Bottles and meal boxes, 10 kg at most, must not slide about in a delivery robot that brakes at 1.2 m/s² and takes 5 degree ramps, so something has to line the floor of its drip tray. With the robot's axis as datum, that floor is 215 mm wide, ends at the back at y = 114 and in front on an arc of 175 mm radius, with 12 mm corners at the back and unrounded ones where the sides meet the arc. Staff lift the lining out and wash it with hot water and detergent; 2,000 are needed a year.

Braking on a ramp asks for a friction of about 1.2 / 9.81 + tan 5° = 0.21. Silicone rubber gives well over that under plastic and card, and it bears hot water and detergent.

A flat sheet is enough, cut on a steel-rule die, which costs little and cuts a whole outline in one stroke. At 2 mm the mat lies flat by its own weight, and takes little from the tray's depth.

It is 206 mm wide and 284 mm long. That leaves about 2 to 5 mm to the tray's walls, so a fingernail gets under an edge and spilt liquid can run off the mat. The front follows the tray's arc in short straight lines, and all corners are rounded to 20 mm, more than the tray's own, so they never ride up.

The model, in CadQuery:

```python
"""Liner mat."""

import math
import cadquery as cq


def sin(angle):
    return math.sin(math.radians(angle))


def cos(angle):
    return math.cos(math.radians(angle))


def around(r, *bearings):
    """Points at a radius and at bearings."""
    return [(r * sin(a), -r * cos(a)) for a in bearings]


DRIP_FLOOR = (110, 116, 178)
MAT_W, MAT_T, MAT_CORNER = 206, 2, 20


def both_sides(half):
    """A line that starts on x = 0, with its mirror image before it."""
    return [(-p[0], *p[1:]) for p in half[:0:-1]] + list(half)


MAT_OUTLINE = both_sides([*around(DRIP_FLOOR[2] - 5, 0, 19), (MAT_W / 2, 40 - DRIP_FLOOR[2]), (MAT_W / 2, DRIP_FLOOR[1] - 5)])

result = (
    cq.Workplane("XY")
    .polyline(MAT_OUTLINE)
    .close()
    .extrude(MAT_T)
    .edges("|Z")
    .fillet(MAT_CORNER)
)
```
